- Job: pass clean gas between two ends on one axis, and carry the seat of a shut-off valve.
- Datum: mounting face; heights are up from it, on the vertical valve axis.
- End tubes, 15.2 outside and 10.2 bore, are joined 16.5 mm either side of the valve axis, 16.3 up. Each has a 12.65 × 0.5 spigot.
- A plastic 120° cone, 12 down to 6 mm, closes the flow. Shut, its 12 mm edge is 16.8 up; it lifts 2.5. Its holder is 15.2 across.
- A 20.45 mm ring seals by a metal bead on a 19 mm circle, 41.5 up. A 15/16-20 UNEF nut, lower end 30.7 up, clamps it with up to 14 kN.
- Bracket: two M5 screws on a 25.4 circle at 45° to the line, 5 mm in.
- Vacuum to 34.4 bar; Cv at least 0.6.
- 4,000 a year.

The gas must enter below the seat and leave above it, though both ends share one axis. Two straight 7 mm drillings do this, slanted 30°: one falls into an 8 mm well under the seat, the other rises into the chamber.

The seat opens from 8 to 12 mm at 124°. The 120° plastic therefore touches first at the 8 mm edge and spreads outward under load. The 17.5 mm chamber leaves 1.15 mm round the tip holder.

I mill the block and stubs from 316L bar. Neck, seal ledge and seat are turned last in one chucking, so that they share an axis. The nut's 14 kN presses on about 150 mm² between chamber and thread root: 95 MPa. A 20.5 mm register, 1 mm deep, centres the ring. Each stub has a 12.7 mm recess for the tube's spigot. The M5 threads are 6.4 mm deep. An engraved arrow marks the flow.

The part in build123d (millimetres):

```python
"""Body."""

from math import cos, radians, sin, tan
from build123d import *

NECK_THREAD = 23.81
M5 = 5
M5_CORE = 4.2
EDGE = 0.3
DRILL_POINT = 140
BLOCK_L, BLOCK_W, BLOCK_H, PORT_Z = 25.4, 28, 27.2, 16.3
STUB_X, STUB_CONE = 16.5, 2
STUB_DEPTH = 1.5
SPIGOT_D, SPIGOT_L = 12.7, 0.5  # centres the gland in the stub, and melts into the weld
COLLAR_D, COLLAR_TOP = 24, 29.2
NECK_TOP, NECK_RELIEF_D, NECK_RELIEF_W = 42.5, 22, 2.6
CHAMBER_D, CHAMBER_R, REGISTER_D, RING_Z = 17.5, 0.8, 20.5, 41.5
ORIFICE, ORIFICE_Z, SEAT_D, SEAT_Z, SEAT_ANGLE = 8, 4.2, 12, 16.7, 124
PASSAGE_D, PASSAGE_SLANT, PASSAGE_OFFSET, INLET_L, OUTLET_L = 7, 30, 0.3, 17.2, 11.5
BASE_CIRCLE, BASE_ANGLE, BASE_TAP, BASE_DRILL = 25.4, 45, 6.4, 9  # two M5 mounting holes
ARROW_AT, ARROW_L, ARROW_W, ARROW_HEAD, ARROW_DEPTH = (-1, 13.2), 9, 1.8, 1.9, 0.15
GLAND_BORE = 10.2
GLAND_D = 15.2
UP = (Align.CENTER, Align.CENTER, Align.MIN)


def cone(large, small=0, angle=DRILL_POINT):
    """Height of a cone between two diameters."""
    return (large - small) / 2 / tan(radians(angle / 2))


def half_section(*points):
    """The face to revolve about Z, from (diameter, height) corners."""
    return Face(Wire.make_polygon([(d / 2, 0, z) for d, z in points]))


def drilling(diameter, depth):
    """The room that a drill leaves, point up."""
    return Solid.revolve(half_section((0, 0), (diameter, 0), (diameter, depth), (0, depth + cone(diameter))), 360, Axis.Z)


def rims(part, diameter):
    """A part's round edges of one diameter, from the bottom up."""
    return part.edges().filter_by(GeomType.CIRCLE).filter_by(lambda e: abs(2 * e.radius - diameter) < 0.01).sort_by(Axis.Z)


ARROW_SIDE = [(-ARROW_L / 2, ARROW_W / 2), (ARROW_L / 2 - ARROW_HEAD, ARROW_W / 2), (ARROW_L / 2 - ARROW_HEAD, ARROW_HEAD)]
ARROW = [*ARROW_SIDE, (ARROW_L / 2, 0), *[(x, -y) for x, y in reversed(ARROW_SIDE)]]


def passage(side):
    """The mouth of a slanted drilling, looking inward: the inlet (-1) falls, the outlet (1) rises."""
    slant = radians(PASSAGE_SLANT)
    return Plane((side * STUB_X, 0, PORT_Z + side * PASSAGE_OFFSET), z_dir=(-side * cos(slant), 0, side * sin(slant)))


with BuildPart() as body:
    Box(BLOCK_L, BLOCK_W, BLOCK_H, align=UP)
    chamfer(body.edges(), EDGE)
    # Neck
    lead, foot = (NECK_THREAD - NECK_RELIEF_D) / 2, COLLAR_TOP + NECK_RELIEF_W
    revolve(half_section((0, BLOCK_H), (COLLAR_D, BLOCK_H), (COLLAR_D, COLLAR_TOP), (NECK_RELIEF_D, COLLAR_TOP), (NECK_RELIEF_D, foot),
                         (NECK_THREAD, foot), (NECK_THREAD, NECK_TOP - lead), (NECK_RELIEF_D, NECK_TOP), (0, NECK_TOP)))
    chamfer(rims(body, COLLAR_D)[-1], EDGE)
    # Weld stubs
    for side in (-1, 1):
        with Locations(Plane((side * BLOCK_L / 2, 0, PORT_Z), z_dir=(side, 0, 0))):
            Cone(GLAND_D / 2 + STUB_CONE, GLAND_D / 2, STUB_CONE, align=UP)
            Cylinder(GLAND_D / 2, STUB_X - BLOCK_L / 2, align=UP)
        with Locations(Plane((side * STUB_X, 0, PORT_Z), z_dir=(-side, 0, 0))):
            add(drilling(GLAND_BORE, STUB_DEPTH), mode=Mode.SUBTRACT)
            Cylinder(SPIGOT_D / 2, SPIGOT_L, align=UP, mode=Mode.SUBTRACT)
    # Chamber, seat and passages
    with Locations((0, 0, NECK_TOP)):
        CounterBoreHole(CHAMBER_D / 2, REGISTER_D / 2, NECK_TOP - RING_Z, NECK_TOP - SEAT_Z)
    fillet(rims(body, CHAMBER_D)[0], CHAMBER_R)
    revolve(half_section((0, SEAT_Z), (SEAT_D, SEAT_Z), (ORIFICE, SEAT_Z - cone(SEAT_D, ORIFICE, SEAT_ANGLE)),
                         (ORIFICE, ORIFICE_Z), (0, ORIFICE_Z - cone(ORIFICE))), mode=Mode.SUBTRACT)
    for side, length in ((-1, INLET_L), (1, OUTLET_L)):
        with BuildSketch(passage(side)):
            Circle(PASSAGE_D / 2)
        extrude(amount=length, mode=Mode.SUBTRACT)
    with PolarLocations(BASE_CIRCLE / 2, 2, BASE_ANGLE):
        Cylinder(M5 / 2, BASE_TAP, align=UP, mode=Mode.SUBTRACT)
        add(drilling(M5_CORE, BASE_DRILL), mode=Mode.SUBTRACT)
    # The engraved arrow tells inlet from outlet; its vee line is drawn flat
    with BuildSketch(Plane.XZ.offset(BLOCK_W / 2)):
        with Locations(ARROW_AT):
            arrow = Polygon(*reversed(ARROW), align=None)
        offset(arrow, ARROW_DEPTH)
        offset(arrow, -ARROW_DEPTH, mode=Mode.SUBTRACT)
    extrude(amount=-ARROW_DEPTH, mode=Mode.SUBTRACT)

result = body.part
```
